Low down at the front of a driverless truck, the steered drive wheel needs a fender that meets obstacles before the wheel does.

Datum: the steering axis and the floor. The drive unit sweeps a circle of 135 mm radius. Two posts hold the fender. Their outer faces are 176.5 mm either side of the axis, with M10 screws 53 and 103 mm ahead of it, 51 mm up. Allow about 1.5 mm a side for shims. The same screws go on into a scanner guard on each outer side.

Above 126 mm the posts run forward, so stay below that; keep 20 mm off the floor. A skirt's inner face lies 192 mm ahead.

Worst case: the truck pushes against a kerb with its full 2.2 kN, at the middle. We build 400 a year.

A single strip folded to a U goes round the wheel with two bends and no welded corners. I take S235 plate, laser-cut and folded, 90 mm high from 32 to 122 mm above the floor.

The kerb decides the thickness. Taken as a beam of 366 mm between its sides, the front sees 2.2 kN × 0.366 m / 4 = 0.2 kN m. With 9.53 mm plate that is about 147 MPa; 6.35 mm plate would see 330 and yield.

The front's inner face is 147 mm ahead of the axis, 12 mm clear of the swept circle. The legs run back to 155 mm behind the axis, past the end of that circle, so the wheel is covered in front and at both sides at every steering angle.

Inside, the U is 356.1 mm wide. That leaves 1.5 mm a side for shims, since folded and welded pieces never match exactly. Four 11 mm holes pass the M10 screws. The inside bend radius is 12 mm.

The part in CadQuery (millimetres):

```python
"""Base band. x = 0 lies 215 mm behind the steering axis; z = 0 is the band's lower edge, 32 mm above the floor."""

import cadquery as cq

T10 = 9.53
T19 = 19.05
SHIM = 1.52  # shims between folded and welded pieces are cut in 0.76, 1.52 and 2.28, and chosen to fill the gap
CLEAR = {3: 3.4, 4: 4.5, 5: 5.5, 6: 6.6, 8: 9, 10: 11, 12: 13.5, 16: 17.5}
POST_Y, POST_SCREWS = 167, [(268, 51), (318, 51)]
BAND_X, BAND_Y, BAND_Z, BAND_H, BAND_REAR = 372, POST_Y + T19 / 2 + SHIM, 32, 90, 60


def rounded(x, y, radius):
    """A block from the band's rear ends to x, y to each side, with its front corners rounded."""
    return (
        cq.Workplane("XY", origin=(BAND_REAR, 0, 0))
        .box(x - BAND_REAR, 2 * y, BAND_H, centered=(False, True, False))
        .edges("|Z and >X")
        .fillet(radius)
    )


band = rounded(BAND_X, BAND_Y + T10, 12 + T10).cut(rounded(BAND_X - T10, BAND_Y, 12))

screws = (
    cq.Workplane("XZ", origin=(0, 0, -BAND_Z))
    .pushPoints(POST_SCREWS)
    .circle(CLEAR[10] / 2)
    .extrude(BAND_Y + 2 * T10, both=True)
)

result = band.cut(screws)
```
